Each rear arm of the drone folds on an upright pin. A stay, clamped on the arm's tube, locks it open. Please design the stay's main piece, without its clamp cap; left and right, 1200 a year.

Datum: the tube's axis where the clamp sits; x outward along the arm, y toward the frame, z up.
- Tube: 40 mm, carbon.
- Clamp cap, on the far side: 12 mm wide, lugs 3.5 mm thick, M3 screws at z ±26.5, 1 mm gap at the split.
- Frame: its side face passes through (-10.7, 41.2). The face's normal points back to the tube, 33.5 degrees off the y axis toward +x.
- On that normal a fitting has an 8.4 mm slot, its floor 3 mm off the face. A sprung 5 mm pin crosses it 9.5 mm off the face and reaches 4.6 mm into the slot.

The arm swings the stay in and out of the slot. Motor torque puts 51 N on the pin; allow 500 N for knocks.

The piece joins half a clamp ring to an arm with a knee in it, which suits investment casting in A356. Only the small holes are drilled, in a jig.

From the tube the link starts square to the axis, 12 mm wide like the clamp. At the knee it turns to meet the frame squarely, so it can enter the slot. There it is 8 mm thick, with 0.2 mm of play on each side, and stops 0.4 mm short of the slot's floor. A 5.1 mm hole takes the locking pin.

The pin enters the link by 4.4 mm, so 500 N bear on it with about 25 MPa, well below as-cast yield; no heat treatment is needed. The link is 46 mm high, and windows lighten it. Across the windows about 18 x 8 mm is left, at 3.5 MPa in straight pull. The clamp lugs are 7.5 mm thick for the M3 threads. It is symmetrical about z, so it also fits the other arm upside down.

The part in build123d (millimetres):

```python
"""Stay link."""

import math
from collections import namedtuple
from build123d import *

SIDES = (1, -1)  # left, right
UP = (0, 0, 1)
FORE = (1, 0, 0)
LEFT = (0, 1, 0)
CORNERS = ((-1, -1), (1, -1), (1, 1), (-1, 1))
STANDING = (Align.CENTER, Align.CENTER, Align.MIN)
PITCH = {3: 0.5, 4: 0.7, 5: 0.8, 6: 1.0, 8: 1.0}  # M8 is fine
DRILL_POINT = 118
TAP_RUN_OUT = 3  # pitches of core hole under a blind thread
Drilled = namedtuple("Drilled", "at way d depth tapped blind", defaults=(False, False))
ROTOR_X, ROTOR_Y, ARM_Z = 516, 510, 295
FRONT_HEADING, REAR_HEADING = 56.5, 146.5
FRONT_REACH, REAR_REACH = 441, 708  # along the arm, from its hinge pin to the motor's axis
TUBE_D = 40
FRAME_Y = 133
LOCK_HOLE = 5.1
COLLAR_X, COLLAR_W, COLLAR_D, COLLAR_SCREW_Z, COLLAR_LUG, CLAMP_GAP = 98, 12, 47, 26.5, (8, 4, 30), 1  # lug: thickness on link and cap, top
LINK_KNEE, LINK_T, LINK_H, LINK_PLAY, LINK_TOP_HOLE = 25, 8, 46, 0.2, (20.5, 5.5)  # hole: y, diameter
LINK_WINDOWS = [[(13, 20), (21, 11), (27, 20)], [(23.5, 9), (24.5, 6), (33.5, 6), (33.5, 20), (31, 20)]]  # y, z of the upper ones
FITTING_BACK = 3
FITTING_LOCK = 9.5


def outline(points, plane=Plane.XY, radius=0, grow=0):
    """A polygon on a plane, moved outward by grow, with rounded corners."""
    area = sum(a[0] * b[1] - a[1] * b[0] for a, b in zip(points, [*points[1:], points[0]]))
    with BuildSketch(plane) as shape:
        Polygon(*(points if area > 0 else points[::-1]), align=None)
        if grow:
            offset(amount=grow, kind=Kind.INTERSECTION)
        if radius:
            fillet(shape.vertices(), radius)
    return shape.sketch


def facing(at, way):
    """A place whose z points that way."""
    return Plane(origin=at, z_dir=way, x_dir=LEFT if abs(way[0]) == 1 else FORE if way[0] == 0 else None).location


def rod(at, way, d, length, mode=Mode.ADD):
    with Locations(facing(at, way)):
        Cylinder(d / 2, length, align=STANDING, mode=mode)


def bore(at, way, d, length):
    rod(at, way, d, length, Mode.SUBTRACT)


def block(xs, ys, zs, radius=0, mode=Mode.ADD):
    """A box between these limits, with rounded upright edges."""
    extrude(outline(rectangle(xs, ys), Plane.XY.offset(min(zs)), radius), abs(zs[1] - zs[0]), mode=mode)


def drill(holes):
    """Cuts drilled holes; a blind thread stands on its core hole and the drill's point."""
    for hole in holes:
        bore(hole.at, hole.way, hole.d, hole.depth)
        if hole.blind:
            core, depth = hole.d - PITCH[hole.d], hole.depth + TAP_RUN_OUT * PITCH[hole.d]
            bore(hole.at, hole.way, core, depth)
            with Locations(facing(hole.at, hole.way) * Pos(0, 0, depth)):
                Cone(core / 2, 0, core / 2 / math.tan(math.radians(DRILL_POINT / 2)), align=STANDING, mode=Mode.SUBTRACT)


def rectangle(xs, ys):
    return [(xs[i > 0], ys[j > 0]) for i, j in CORNERS]


def spot(place, x=0, y=0, z=0):
    """Where a point of a placed piece lies."""
    return tuple((place * Pos(x, y, z)).position)


def heading(place, way):
    """Where a direction of a placed piece points."""
    return tuple(Vector(spot(place, *way)) - place.position)


ARMS = [(1, 1), (1, -1), (-1, 1), (-1, -1)]  # front left, front right, rear left, rear right
PODS = [Pos(end * ROTOR_X, side * ROTOR_Y, ARM_Z) * Rot(0, 0, side * (FRONT_HEADING if end > 0 else REAR_HEADING)) for end, side in ARMS]
ROOTS = [pod * Pos(-(FRONT_REACH if end > 0 else REAR_REACH), 0, 0) for pod, (end, side) in zip(PODS, ARMS)]
HINGES = [root * Rot(90 - 90 * side, 0, 0) for root, (end, side) in zip(ROOTS, ARMS)]  # on the right, the same pieces lie upside down
LINK_X = spot(ROOTS[2], COLLAR_X, LINK_KNEE)[0]
COLLARS = [hinge * Pos(COLLAR_X, 0, 0) for hinge in HINGES[2:]]
STAY_FITTINGS = [Plane((LINK_X, side * FRAME_Y, ARM_Z), FORE, (0, side, 0)).location for side in SIDES]


def collar_half(lug):
    """Half a clamp ring on the tube, on the +y side of an upright split."""
    half = COLLAR_W / 2
    with BuildPart() as collar:
        rod((-half, 0, 0), FORE, COLLAR_D, COLLAR_W)
        block((-half, half), (0, lug), (-COLLAR_LUG[2], COLLAR_LUG[2]))
        split(bisect_by=Plane((0, CLAMP_GAP / 2, 0), z_dir=LEFT))
        bore((-half, 0, 0), FORE, TUBE_D, COLLAR_W)
    return collar.part


def link_face(end):
    """The link's outer (1) or inner face in plan: square to the tube, and from the knee on square to the rail."""
    fitting, x = COLLARS[0].inverse() * STAY_FITTINGS[0], end * COLLAR_W / 2
    tip, way = Vector(spot(fitting, -end * LINK_T / 2, 0, FITTING_BACK + 2 * LINK_PLAY)), Vector(heading(fitting, UP))
    return [(x, COLLAR_LUG[1]), (x, tip.Y + way.Y * (x - tip.X) / way.X), (tip.X, tip.Y)]


def link_casting():
    with BuildPart() as link:
        extrude(outline([*link_face(1), *link_face(-1)[::-1]]), LINK_H / 2, both=True)
        bore((-COLLAR_D, 0, 0), FORE, TUBE_D + 2, 2 * COLLAR_D)
        add(collar_half(COLLAR_LUG[0]))
        for window in LINK_WINDOWS:
            for edge in SIDES:
                extrude(outline([(y, edge * z) for y, z in window], Plane.YZ, 1), COLLAR_D, both=True, mode=Mode.SUBTRACT)
    return link.part


def link_holes():
    fitting = COLLARS[0].inverse() * STAY_FITTINGS[0]
    return [
        Drilled(spot(fitting, -LINK_T / 2, 0, FITTING_LOCK), heading(fitting, FORE), LOCK_HOLE, LINK_T + 1),
        *(Drilled((0, CLAMP_GAP / 2, edge * COLLAR_SCREW_Z), LEFT, 3, COLLAR_LUG[0] - CLAMP_GAP / 2, True) for edge in SIDES),
        *(Drilled((0, LINK_TOP_HOLE[0], edge * LINK_H / 2), (0, 0, -edge), LINK_TOP_HOLE[1], 4) for edge in SIDES),
    ]


with BuildPart() as link:
    add(link_casting())
    drill(link_holes())

result = link.part
```
